A spraying drone of up to 45 kg lands on two straight skid tubes, on concrete, stubble or a truck bed. Something soft has to meet the ground.

- Skid: plain tube, 20 mm outside, 504 mm long.
- Two leg joints sit on each skid, 66 mm either side of its middle. Each is 34 mm long and 28 mm across, and should be kept off the ground.
- There are to be three soft pieces on each skid: one between the joints and one at each end. They share the weight, about 74 N each standing and twice that on landing.
- They are worn out by use, so they must be cheap and quick to replace.
- Rain, mud, spray.

Needed: 18,000 a year, plus spares.

The gap between the leg joints is 132 - 34 = 98 mm. A sleeve 97 mm long fits it, and the same length goes on the ends, so there is one spare part to stock.

The outside has to be larger than the joints. At 32 mm it stands 2 mm beyond them all round, with 6 mm of foam under the tube. Squashed by those 2 mm, a sleeve rests on a strip 15.5 mm wide and 97 mm long: 74 N press it with 49 kPa, and the 148 N of a landing with 98 kPa. Soft pipe lagging would let the joints down with the drone merely standing. So the foam must be a firm closed-cell one, as for handle grips, that takes at least 120 kPa to squash by a quarter; it gives a little over 1 mm standing and just under 2 mm at 148 N, and doesn't soak up rain. In a hard landing the foam may squash by more than 2 mm, and then the joints touch; that is accepted for a sleeve this light.

The bore is 20 mm, the tube's own size, so it pushes on snugly, and it is glued there. With nothing but a plain tube to make, no mould is needed: foam tube is bought extruded and cut to length. A worn sleeve can be slit off with a knife. New end sleeves push on; a new middle one has to be slit lengthwise to get between the leg joints.

The model, in FreeCAD:

```python
"""Skid sleeve."""

import FreeCAD as App
import Part
from FreeCAD import Vector

X = Vector(1, 0, 0)
ORIGIN = Vector(0, 0, 0)

GEAR_D = 20
FOAM_D = 32
FOAM_L = 97


def ring(inside, outside, start, end, at=ORIGIN, way=X):
    base = at + way * start
    outer = Part.makeCylinder(outside / 2, end - start, base, way)
    inner = Part.makeCylinder(inside / 2, end - start, base, way)
    return outer.cut(inner)


d = FOAM_D
wall = (FOAM_D - GEAR_D) / 2
length = FOAM_L

cut_tube = ring(d - 2 * wall, d, 0, length, way=X)

result = cut_tube
Part.show(result)
```
